- Pressure tube of a grapple's hydraulic cylinder, 63 mm bore, 200 bar at most.
- Datum: the base end face. A cap with a 62.8 mm spigot enters 5 mm there and is welded on.
- Gland at the other end: its inner face sits at 172 mm and it reaches 40 mm into the tube. Its O-ring lies at 184.5 to 188.5 mm in the plain bore, and its M68 x 1.5 thread lies behind that.
- The piston stops against the gland with up to 62.3 kN.
- Oil enters at 18 and 176 mm, on one side, through welded port bosses 22 mm across with 6 mm oil holes. The retracted piston's skirt and the gland's nose are only 54 mm across there, so neither shuts a hole.
- Tie bars pass on both sides, 91 mm apart. When the jaws are shut, two forks of the narrow jaw straddle the tube near its base end, 78 mm apart.
- Outdoors; 300 a year.

I make it 75 mm outside, so the wall is 6 mm, and 8 mm stays free to each tie bar and 1.5 mm to each fork. At 200 bar the inner skin sees 116 MPa of hoop stress. S355 carries that easily and welds well, which matters with a cap and two bosses to join.

The length follows from the gland: 172 + 40 = 212 mm. The bore runs plain to 190 mm, past the O-ring, then opens to the thread in the last 16 mm. The wall under the thread is 3.5 mm, and the piston's 62.3 kN pulls it with 79 MPa.

Each boss gets a flat seat, 22.4 mm across, that leaves 4 mm of wall. The base end is bevelled from 75 to 69 mm for the cap's weld. The bosses go on before the bore is honed, because weld heat distorts it.

The part in CadQuery (millimetres):

```python
"""Cylinder barrel. z counts from the cylinder's base pin: the base end face, the brief's datum, lies at z = 45."""

import cadquery as cq

WELD_GAP = 0.4                                  # across a part that is welded into a cut hole
LEAD = 0.5                                      # lead-in chamfer
BORE = 63
BARREL_D = 75
BARREL_Z = (45, 257)
CYLINDER_PORTS, PORT_SEAT, PORT_BOSS_D, PORT_BOSS_L, PORT_HOLE = (63, 221), 35.5, 22, 12, 6
GLAND_THREAD = 68
GLAND_PITCH = 1.5


def section(outside, inside):
    """Half the section of a turned piece: skins as (diameter, z) with z rising."""
    return cq.Workplane("XZ").polyline([(d / 2, z) for d, z in outside + inside[::-1]]).close()


GLAND_CORE, BARREL_THREAD = GLAND_THREAD - GLAND_PITCH, 16
BARREL = ([(BARREL_D - 6, BARREL_Z[0]), (BARREL_D, BARREL_Z[0] + 3), (BARREL_D, BARREL_Z[1] - LEAD), (BARREL_D - 1, BARREL_Z[1])],
          [(BORE, BARREL_Z[0]), (BORE, BARREL_Z[1] - BARREL_THREAD - 6), (GLAND_CORE, BARREL_Z[1] - BARREL_THREAD - 3), (GLAND_CORE, BARREL_Z[1] - BARREL_THREAD),
           (GLAND_THREAD, BARREL_Z[1] - BARREL_THREAD), (GLAND_THREAD, BARREL_Z[1])])
BARREL_PORTS = cq.Workplane("XZ", origin=(0, PORT_SEAT, 0)).pushPoints([(0, z) for z in CYLINDER_PORTS])

barrel = (
    section(*BARREL)
    .revolve(360, (0, 0), (0, 1))
    .cut(BARREL_PORTS.circle((PORT_BOSS_D + WELD_GAP) / 2).extrude(-PORT_BOSS_L))
    .cut(BARREL_PORTS.circle(PORT_HOLE / 2).extrude(PORT_BOSS_L))
)

result = barrel
```
